This cover protects one half of a 2 m magnet rail from knocks, loose steel and water; a mirrored one covers the other half, and they meet at the middle. Two of this hand are needed a year.

Heights are from the deck, widths from the rail's centre line. The magnets' top is at 110 mm. Their carrier is 60 mm high, with side walls at −99.5 and +100.5 mm. The wall at −99.5 has M5 threads 50 mm up, at 50, 800 and 965 mm from the rail's middle. A block at the end has an M5 thread on the centre line, 88 mm up, in a face 998.5 mm from the middle.

Cryostats 112 mm wide float just above, and every millimetre between them and the magnets costs lift. In a collision a catch hits the −99.5 mm side with 5 kN, between 23 and 43 mm up.

Lift asks for a thin, non-magnetic sheet lying right on the magnets. I take 304 stainless, 1.5 mm thick, so the top is at 111.5 mm. It is flat over 162 mm, wider than the 112 mm cryostats.

The sides slope out and end in upright skirts. The skirt on the catch's side lies flat against the carrier's wall, so the 5 kN goes into the wall and not into the sheet. Its three screws sit 50 mm up, above the catch.

At the rail's end a lip, 52 mm deep, folds down over the block and is held by one screw. A plain lip 110 mm wide would leave the end open above the carrier on each side, 50 mm high and up to 49 mm wide, and let in loose steel and water. So the fold is 156 mm wide, and below it the lip spreads to the cover's full width, from −101 to +111 mm. The sides stop 3 mm short of the lip, which leaves room for the folds; a bead of silicone fills both slits before the cover goes on. Below the lip, the 9 mm gap between the carrier and the outer skirt stays open, as along the whole rail, and lets water out. At the middle the sheet stops 0.5 mm short, which leaves a 1 mm seam that lets a little water through. The blank is laser-cut, deburred flat and folded from its edges inward.

The part in CadQuery (millimetres):

```python
"""Rail cover A."""

import cadquery as cq

PLATE_W = 2000
SEAM = 0.5
X_MAGNET = (40, 120, 50)
CARRIER_H = 60
SKIN_T = 1.5
COVER_H = CARRIER_H + X_MAGNET[2] + SKIN_T
COVER_LINE = [(111, 10), (111, 68), (94, COVER_H), (-72, COVER_H), (-101, 62), (-101, 4)]  # outward from the rail's middle, up from the deck
SKIRT_X, SKIRT_SCREW_Z, SKIRT_SCREWS = COVER_LINE[-1][0], 50, (50, 800, 965)
LIP_X, LIP_W, LIP_H, LIP_SCREW_Z = 11, 156, 52, 88
LIP_LINE = [(111, COVER_H - LIP_H), COVER_LINE[1], (95.5, 107), (-74.5, 107), COVER_LINE[4], (-101, COVER_H - LIP_H)]  # below its fold the lip spreads to the cover's outline
M5_CLEAR = 5.5
UP = cq.Vector(0, 0, 1)
EDGE_BREAK, LEAST_EDGE = 0.3, 2  # on the cut edges that a hand meets; those across the sheet's thickness are shorter


def bent_section(line, t):
    """Sheet that lies to the left of a line of corners, bent to the left at an inner radius of t."""
    line = [cq.Vector(*p, 0) for p in line]
    lefts = [UP.cross(b - a).normalized() for a, b in zip(line, line[1:])]
    pairs = zip([lefts[0], *lefts], [*lefts, lefts[-1]])
    other = [p + (a + b) * (t / (1 + a.dot(b))) for p, (a, b) in zip(line, pairs)]
    section = cq.Sketch().polygon([(p.x, p.y) for p in [*line, *reversed(other), line[0]]])
    for outer, inner in list(zip(line, other))[1:-1]:
        section.reset().vertices(cq.selectors.NearestToPointSelector(outer.toTuple())).fillet(2 * t)
        section.reset().vertices(cq.selectors.NearestToPointSelector(inner.toTuple())).fillet(t)
    return section.reset()


top, end = COVER_H, PLATE_W / 2

# silicone fills the slits between sides and lip
skin = (
    cq.Workplane("XZ", origin=(0, SEAM, 0))
    .placeSketch(bent_section(COVER_LINE, SKIN_T))
    .extrude(-(end - 3 * SKIN_T - SEAM))
)
fold = (
    cq.Workplane("YZ", origin=(LIP_X, 0, 0))
    .placeSketch(bent_section([(end, top - LIP_H), (end, top), (end - 20, top)], SKIN_T))
    .extrude(LIP_W / 2, both=True)
)
lip = cq.Workplane("XZ", origin=(0, end, 0)).polyline(LIP_LINE).close().extrude(SKIN_T)

skirt_holes = (
    cq.Workplane("YZ", origin=(SKIRT_X, 0, 0))
    .pushPoints([(y, SKIRT_SCREW_Z) for y in SKIRT_SCREWS])
    .circle(M5_CLEAR / 2)
    .extrude(SKIN_T)
)
lip_hole = (
    cq.Workplane("XZ", origin=(0, end, 0))
    .center(0, LIP_SCREW_Z)
    .circle(M5_CLEAR / 2)
    .extrude(SKIN_T)
)
cover = skin.union(fold).union(lip).cut(skirt_holes).cut(lip_hole)

# bevel the outline on both sides of the sheet, but not the lines where a bend begins
skirt_rims = cover.edges("|Y").filter(
    lambda e: e.Length() > LEAST_EDGE and e.Center().z < SKIRT_SCREW_Z
)
other_rims = cover.edges("not |Y").filter(
    lambda e: e.Length() > LEAST_EDGE and not e.IsClosed() and abs(e.Length() - LIP_W) > 0.01
)
result = cover.newObject(skirt_rims.vals() + other_rims.vals()).chamfer(EDGE_BREAK)
```
